Needed: the piece that ends a robot's forearm tube and carries the wrist, 4,000 a year. The datum is the plane of the wrist's screws, positive towards the tube.

- Wrist housing: bore 83.6 mm from −5 to +4 mm, end face at +4 mm, outside 89.6 mm.
- Eight countersunk M3x8 screws come in radially at 0 mm, their tips at 36.7 mm radius. They stand every 45° from 22.5°, except the first, which is at 32.5° so that the wrist fits one way only.
- A rubber band on the housing's outside runs on to +5 mm and must lie on a seat there too.
- Tube: 6061-T6, end face at +10 mm, 86 mm outside, bored 81.6 mm for 11 mm. The joint to it is permanent.
- Load: 80 N m of bending.
- Wires with plugs up to 6.5 mm pass through.

The tube is 6061-T6 and the joint permanent, so I turn this ring from the same alloy and weld it on. The weld's shrinkage can pull the wrist end by more than its 0.04 mm of play, so the ring goes on as a blank, with about 1 mm left on the wrist's spigot and the collar. Both are turned to size, and the radial holes drilled and tapped, on the welded forearm; the program shows the finished state.

The wrist end is a spigot 83.52 mm across and 8 mm long, 0.04 mm a side under the housing's bore. Its wall is 6 mm, so the M3 screws get about 5 mm of thread before their tips. The radial holes go right through, which makes them easy to tap. At 80 N m the most loaded screw carries about 2 x 80 / (8 x 0.0418) = 480 N across its axis. One hole stands 10° out of step, as the housing's does.

A collar 89.6 mm across stops against the housing's face and carries the last 1 mm of the band, so the seam is covered. A short cone then drops to the tube's 86 mm. On the other side a spigot 81.56 mm across and 10 mm long centres the tube for welding. Behind the screw ring the bore opens to 76.6 mm to save weight.

The part in CadQuery (millimetres):

```python
"""Forearm end."""

import cadquery as cq

LEAD = 0.5  # lead-in chamfer
PLAY = 0.02  # a side, off a spigot; some take half or twice as much
RADIAL_SCREWS = 8
RADIAL_THREAD = 6
RADIAL_KEY = 10  # one screw stands so many degrees out of step, so that a wrist goes on one way only

SMALL_R = 47
SMALL_BAND, SMALL_BAND_T = 8, 1.2
SMALL_PILOT_R = 41.8
SMALL_SEAT_R = SMALL_R - 1 - SMALL_BAND_T
SMALL_SPIGOT_R = SMALL_PILOT_R - 2 * PLAY
FOREARM_TUBE = (86, 2.75)
TUBE_LAP = 10
FOREARM_END_L = 10


def tube_socket_r(tube):
    return round(tube[0] / 2 - tube[1] + 0.5, 1)


def forearm_end_outline():
    """The forearm's spigot in wrist 1; z = 0 is the plane of its screws."""
    outer, socket, half = FOREARM_TUBE[0] / 2, tube_socket_r(FOREARM_TUBE) - PLAY, SMALL_BAND / 2
    top, inner = FOREARM_END_L + TUBE_LAP, SMALL_PILOT_R - RADIAL_THREAD
    return [
        (inner, -half + LEAD),
        (inner + LEAD, -half),
        (SMALL_SPIGOT_R - LEAD, -half),
        (SMALL_SPIGOT_R, -half + LEAD),
        (SMALL_SPIGOT_R, half),
        (SMALL_SEAT_R, half),
        (SMALL_SEAT_R, half + 1),
        (outer, half + 3),
        (outer, FOREARM_END_L),
        (socket, FOREARM_END_L),
        (socket, top - LEAD),
        (socket - LEAD, top),
        (socket - 2.5, top),
        (socket - 2.5, half + 2),
        (inner, half),
    ]


piece = cq.Workplane("XZ").polyline(forearm_end_outline()).close().revolve(360, (0, 0, 0), (0, 1, 0))

screw_hole = cq.Workplane("YZ", origin=(SMALL_PILOT_R, 0, 0)).circle(3 / 2).extrude(-(RADIAL_THREAD + 1))
for k in range(RADIAL_SCREWS):
    angle = (k + 0.5) * 360 / RADIAL_SCREWS + RADIAL_KEY * (k == 0)
    piece = piece.cut(screw_hole.rotate((0, 0, 0), (0, 0, 1), angle))

result = piece
```
